Two ball bearings, each 2 mm in the bore and 2.5 mm wide, guide the rotor of a drone motor at up to 27,000 rpm; design the shaft that runs in them. Above the motor's mounting face, the bearings' outer end faces lie at 0.3 and 10.2 mm; a 0.3 mm washer and a DIN 6799 clip of size 1.5 go under the lower one, inside a plate only 1.7 mm thick. The rotor's hub has a 2.0 mm bore from 10.8 to 14.8 mm and must hold without a key. Thrust pulls up with 3.6 N and sometimes pushes down, while the propeller's torque stays in the hub; 6,000 a year, in dry air.

Torque bypasses the shaft, so running accuracy and end play decide its shape. It is turned from stainless steel 420, hardened, and ground to 2.00 mm where the bearings run.

A collar 2.8 mm across and 0.6 mm high fills the space between upper bearing and hub. It takes downward thrust and stops the hub as it is pressed on. Above it the shaft is 2.02 mm thick, which gives the 2.0 mm bore its grip.

Upward thrust goes through the clip. Its groove is 1.5 mm in diameter, so the shoulder has π/4 × (2² - 1.5²) = 1.4 mm² and sees 2.6 MPa. The groove is 0.45 mm wide for a 0.4 mm clip, which leaves 0.05 mm of end play. Collar face and groove are cut in one chucking, since their distance sets that play. The lower end stops at -1.2 mm, inside the plate.

The model, in CadQuery:

```python
"""Motor shaft. The end in the rotor's hub is 0.02 over size, and is pressed in up to the collar; collar and groove set the end play."""

import cadquery as cq

TUBE_TOP = 10.2
SHAFT_D, SHAFT_LOW, GROOVE_D, GROOVE_W = 2, -1.2, 1.5, 0.45  # groove for DIN 6799 1.5
SHAFT_COLLAR, COLLAR_TOP = 2.8, 10.8
PILOT_TOP = 14.8

run, seat = SHAFT_D / 2, SHAFT_D / 2 + 0.01
shaft = (
    cq.Workplane("XZ")
    .polyline([
        (0, SHAFT_LOW), (run - 0.2, SHAFT_LOW), (run, SHAFT_LOW + 0.2),
        (run, -GROOVE_W), (GROOVE_D / 2, -GROOVE_W), (GROOVE_D / 2, 0), (run, 0),
        (run, TUBE_TOP), (SHAFT_COLLAR / 2, TUBE_TOP), (SHAFT_COLLAR / 2, COLLAR_TOP), (seat, COLLAR_TOP),
        (seat, PILOT_TOP - 0.4), (seat - 0.3, PILOT_TOP - 0.1), (0, PILOT_TOP - 0.1),
    ])
    .close()
    .revolve(360, (0, 0), (0, 1))
)

result = shaft
```
